- Seals the cover over an elbow bearing of a robot: grease stays in, mineral fibre stays out.
- Bearing side: a milled iron face, 173 mm across, with a 95 mm bore in the middle.
- Cover side: flat painted steel disc, 168 mm in diameter and 4 mm thick, with one pointed tip beyond its rim.
- Four M6 screws on a 146 mm circle, at 65°, 155°, 245° and 335°, pull the cover down.
- Grease comes from a hand gun through a nipple, and the space has no outlet. The lip seal on the bearing's other side is made for about 0.5 bar, so that is the most the space may see. No movement between the faces.
- 1,200 are needed each year.

Both faces are flat and stiff, so a thin flat ring is enough. It is laser cut from 0.5 mm NBR sheet, which withstands grease. A thicker ring would squeeze out further under the screws and let the 4 mm cover bow between them.

The outside matches the cover at 168 mm, so no edge shows or catches dirt. The bore is 112 mm. That keeps the rubber 8.5 mm back from the edge of the bearing's bore, where it could otherwise creep into the grease space.

This leaves a sealing band 28 mm wide. The screw holes are 6.6 mm, with 13.7 mm of rubber inside them and 7.7 mm outside. The wider side faces the grease.

At 0.5 bar the grease pushes on the cover with about 490 N over the 112 mm bore, which is little for four M6 screws. The joint does not hold the full pressure of a grease gun: at 400 bar the push would be 394 kN, and four M6 screws of grade 12.9 break at about 98 kN. The grease must therefore go in by measured amount and with the cover off, so that old grease can leave through the bearing and the open bore. The gun's lever gives no warning, as 0.5 bar cannot be felt at it. Both faces are wiped clean before the ring and the cover go back on.

The model, in FreeCAD:

```python
"""Elbow gasket."""

import math
import FreeCAD as App
import Part
from FreeCAD import Vector


def polar(r, angle):
    return (r * math.cos(math.radians(angle)), r * math.sin(math.radians(angle)))


def circle(d, count, start=0):
    return tuple(polar(d / 2, start + 360 * k / count) for k in range(count))


CLEAR = {3: 3.4, 4: 4.5, 5: 5.5, 6: 6.6, 8: 9, 10: 11, 12: 13.5, 16: 17.5, 20: 22}
THIN_GASKET = 0.5
ELBOW_CAP_D = 168
ELBOW_CAP_SCREWS = (6, circle(146, 4, 65))
outside = ELBOW_CAP_D
bore = 112
m, points = ELBOW_CAP_SCREWS
t = THIN_GASKET

ring = Part.makeCylinder(outside / 2, t)
ring = ring.cut(Part.makeCylinder(bore / 2, t))
for x, y in points:
    ring = ring.cut(Part.makeCylinder(CLEAR[m] / 2, t, Vector(x, y, 0)))

result = ring
Part.show(result)
```
